Close the right flank of a drone between its top shell and its belly cover, both of which end 171 mm from the centre plane. In mm, x is forward from the craft's centre and z up from the floor.

Three M3 threads wait in frame posts whose faces are 158 mm from the centre plane: at x -20, z 340, and at x 100, z 340 and 304. The top shell's rear edge also needs something to be screwed to, by an M4 screw at x -123, about 165 mm out and at z 441. A removable arm of 55 mm leaves through the flank at z 322, between x -180 and -88, and must slide out freely. The panel sees only wind and hands. Sixty a year.

The panel needs bosses toward the frame and an arm that reaches under the neighbouring shell. A formed sheet can have neither, and a mould would not pay for 60 a year, so I sinter it from PA12 with a 1.5 mm wall.

Its skin continues the body's shape and bulges slightly, to 178 mm from the centre plane. The lower rear edge is cut off along a line that rises at 28 degrees toward the tail, which leaves about 15 mm to the arm. That also takes away the place for a fourth screw.

At the three posts 11 mm bosses run inward to the posts' faces. The screw heads sit deep in them, 4 mm from the post, so the screws clamp a short solid seat and not the thin skin.

At the rear a strut 8 mm wide reaches under the shell. It ends in a 10 mm boss with a brass M4 insert, since a thread in nylon would wear.

The part in build123d (millimetres):

```python
"""Right panel."""

import functools
import math
from bisect import bisect
from itertools import accumulate
from build123d import *

ARM_Z = 322
SOCKET_H = 64
PLATE_T = 2.5
LOWER_TOP = ARM_Z - SOCKET_H / 2
LOWER_BOTTOM = LOWER_TOP - PLATE_T
PANEL_POST, PANEL_POST_Y, PANEL_POST_X, PANEL_SCREW_DZ = 8, 154, (-20, 100), 18
PANEL_SCREWS = [(PANEL_POST_X[0], ARM_Z + PANEL_SCREW_DZ), *((PANEL_POST_X[1], ARM_Z + s * PANEL_SCREW_DZ) for s in (1, -1))]
BELLY_POST_H = 20
SKIN, PANEL_WALL, DRAFT, FULLNESS = 1.2, 1.5, 3, (2.6, 7)
BELLY_Z = LOWER_BOTTOM - BELLY_POST_H - SKIN
FUSELAGE = [(-370, 76, 493, BELLY_Z), (-330, 95, 495, BELLY_Z), (-287, 116, 497, BELLY_Z), (-230, 139, 500, BELLY_Z), (-165, 167, 505, BELLY_Z), (-115, 188, 508, BELLY_Z), (-65, 202, 509, BELLY_Z), (-7, 207, 507, BELLY_Z),
            (59, 201, 502, BELLY_Z), (105, 187, 495, BELLY_Z), (143, 171, 488, BELLY_Z), (200, 150, 475, BELLY_Z), (260, 128, 456, BELLY_Z), (308, 106, 438, BELLY_Z), (350, 86, 419, 268), (378, 75, 405, 286)]
NOSE, NOSE_R = (403, 67, 392, 320), 20
SEAM_Z, SEAM = 358, 0.3
FLANK_Y, FLANK_CROWN, FLANK_R, FLANK_X = 171, 178, 2400, -5
TAIL, TAIL_Z, TAIL_ANGLE = [(-354, 19), (-287, 92), (-148, 172)], 493, 28
FLANK_SCREW = (-123, 165)
FLANK_SCREW_HEADING = 110
FLANK_SCREW_RISE = 29
FLANK_BOSS, INSERT_D, INSERT_L, FLANK_STRUT, FLANK_STRUT_W = 10, 5, 6, [(156, 434), (161, 433), (169, 412), (174.3, 408), (174.3, 394), (170, 394)], 8  # on the side panel
FLANK_SINK = SKIN + 0.1
UP, DOWN = (Align.CENTER, Align.CENTER, Align.MIN), (Align.CENTER, Align.CENTER, Align.MAX)
TO_Y = Rot(-90, 0, 0)


def section(x, half, top, bottom, mid, fullness, slope, side=0, past=0.0):
    """The outline across X at x. Both halves lean in from mid by slope, the draft; side 1 or -1 gives only the upper or lower one, with a skirt past mid."""
    edges, count = [], 24
    for high, power in zip((top - mid, bottom - mid), fullness):
        lean = min(slope * abs(high), 0.6 * half)
        turns = [k * math.pi / 400 for k in range(401)]
        rise = [math.sin(t) ** (2 / power) if 0 < k < 400 else 0 for k, t in enumerate(turns)]
        fine = [Vector(x, (half - lean * r) * math.copysign(abs(math.cos(t)) ** (2 / power), math.cos(t)), mid + high * r) for t, r in zip(turns, rise)]
        run = [0, *accumulate((b - a).length for a, b in zip(fine, fine[1:]))]
        spots = [(bisect(run, s := run[-1] * k / count) - 1, s) for k in range(1, count)]
        points = [fine[0], *(fine[i] + (fine[i + 1] - fine[i]) * ((s - run[i]) / (run[i + 1] - run[i])) for i, s in spots), fine[-1]]
        ways = [Vector(0, -lean, way * high).normalized() * (run[-1] / count) for way in (1, -1)]
        edges.append(Edge.make_spline(points, ways, parameters=list(range(count + 1)), scale=False))
    skirt = [(x, way * (half + slope * past), mid - side * past) for way in (-1, 1)] if past else []
    corners = [(x, -half, mid), *skirt, (x, half, mid)]
    return Wire([edges[side < 0], *(Edge.make_line(a, b) for a, b in zip(corners, corners[1:]))] if side else edges)


def even(rows, count):
    """Rows at even steps, on curves that pass through the given ones and never overshoot them."""
    steps = [math.hypot(b[0] - a[0], max(abs(v - u) for u, v in zip(a[1:], b[1:]))) for a, b in zip(rows, rows[1:])]
    rates = [[(v - u) / h for u, v in zip(a, b)] for a, b, h in zip(rows, rows[1:], steps)]
    slopes = [rates[0], *([2 * p * q / (p + q) if p * q > 0 else 0 for p, q in zip(a, b)] for a, b in zip(rates, rates[1:])), rates[-1]]
    out = []
    for i in range(count):
        s, k = i * sum(steps) / (count - 1), 0
        while k < len(steps) - 1 and s > steps[k]:
            s, k = s - steps[k], k + 1
        t, h = s / steps[k], steps[k]
        out.append([(1 + 2 * t) * (1 - t) ** 2 * a + t * (1 - t) ** 2 * h * p + t * t * (3 - 2 * t) * b + t * t * (t - 1) * h * q for a, b, p, q in zip(rows[k], rows[k + 1], slopes[k], slopes[k + 1])])
    return out


@functools.cache
def fuselage(wall=0.0, side=0, past=0.0):
    """The body of the fuselage, or the room behind a wall; side and past as for section."""
    rows = list(FUSELAGE)
    for turn in (0, 15, 30, 45, 60, 75):  # the rounded nose
        edge, back = NOSE_R * (1 - math.cos(math.radians(turn))), NOSE_R * (math.sin(math.radians(75)) - math.sin(math.radians(turn)))
        x, half, top, bottom = (v + (u - v) * back / (NOSE[0] - FUSELAGE[-1][0]) for u, v in zip(FUSELAGE[-1], NOSE))
        rows.append((x, half - edge, top - edge, bottom + edge))
    rows, inner = even(rows, 64), []
    for k, row in enumerate(rows):
        a, b = rows[max(k - 1, 0)], rows[min(k + 1, len(rows) - 1)]
        slopes = [(v - u) / (b[0] - a[0]) for u, v in zip(a[1:], b[1:])]
        shift = -wall if row is b else wall * slopes[0] / math.hypot(1, slopes[0])
        inner.append((row[0] + shift, *(v + m * shift + way * wall * math.hypot(1, m) for v, m, way in zip(row[1:], slopes, (-1, -1, 1)))))
    return Solid.make_loft([section(*row, SEAM_Z, FULLNESS, math.tan(math.radians(DRAFT)), side, past) for row in inner])


def flank_axis(side):
    return Rot(0, 0, side * FLANK_SCREW_HEADING) * Rot(0, 90 - FLANK_SCREW_RISE, 0)


def flank_seat(side):
    """Where the screw of a side panel's strut sits on the shell; its z points outward."""
    hits = fuselage(0, 1).find_intersection_points(Axis((*FLANK_SCREW, 0), (0, 0, 1)))
    return Pos(FLANK_SCREW[0], side * FLANK_SCREW[1], max(point.Z for point, _ in hits)) * flank_axis(side)


def flank(wall=0.0):
    """What lies between the shell's edge and the crowned flank."""
    with BuildPart() as slab:
        with BuildSketch(Plane.XY.offset(250)):
            with Locations((FLANK_X, FLANK_CROWN - FLANK_R)):
                Circle(FLANK_R - wall)
            with Locations((FLANK_X, FLANK_Y + SEAM - wall)):
                Rectangle(340, 20, align=(Align.CENTER, Align.MIN), mode=Mode.INTERSECT)
        extrude(amount=220)
    return slab.part


@functools.cache
def make_left_panel():
    seat = PANEL_POST_Y + PANEL_POST / 2
    with BuildPart() as room:
        add(flank(PANEL_WALL))
        add(fuselage(3), mode=Mode.INTERSECT)
    with BuildPart() as bosses:
        with Locations(*[Pos(x, seat, z) * TO_Y for x, z in PANEL_SCREWS]):
            Cylinder(5.5, FLANK_Y + 2 * SEAM - seat, align=UP)
    with BuildPart() as necks:
        with Locations(*[Pos(x, seat, z) * TO_Y for x, z in PANEL_SCREWS]):
            Cylinder(5.5, 30, align=UP)
        add(flank(PANEL_WALL / 2), mode=Mode.INTERSECT)
    with BuildPart() as strut:  # reaches under the shell, and is screwed to it
        with BuildSketch(Plane.YZ.offset(FLANK_SCREW[0] + 2)):
            Polygon(*FLANK_STRUT, align=None)
        extrude(amount=FLANK_STRUT_W / 2, both=True)
        with Locations(flank_seat(1) * Pos(0, 0, -FLANK_SINK)):
            Cylinder(FLANK_BOSS / 2, INSERT_L + 4, align=DOWN)
            Cylinder(INSERT_D / 2, INSERT_L + 2, align=DOWN, mode=Mode.SUBTRACT)
        add(fuselage(SKIN, 1, 1), mode=Mode.INTERSECT)
    with BuildPart() as panel:
        add(flank())
        add(fuselage(), mode=Mode.INTERSECT)
        add(room.part, mode=Mode.SUBTRACT)
        split(bisect_by=Plane(Pos(TAIL[0][0], 0, TAIL_Z) * Rot(0, TAIL_ANGLE, 0)))
        add([bosses.part, necks.part, strut.part])
        with Locations(*[Pos(x, seat, z) * TO_Y for x, z in PANEL_SCREWS]):
            Cylinder(1.8, 30, mode=Mode.SUBTRACT)
            with Locations((0, 0, 4)):
                Cylinder(3.5, 30, align=UP, mode=Mode.SUBTRACT)
    return panel.part


with BuildPart() as panel:
    add(make_left_panel())
    mirror(about=Plane.XZ, mode=Mode.REPLACE)

result = panel.part
```
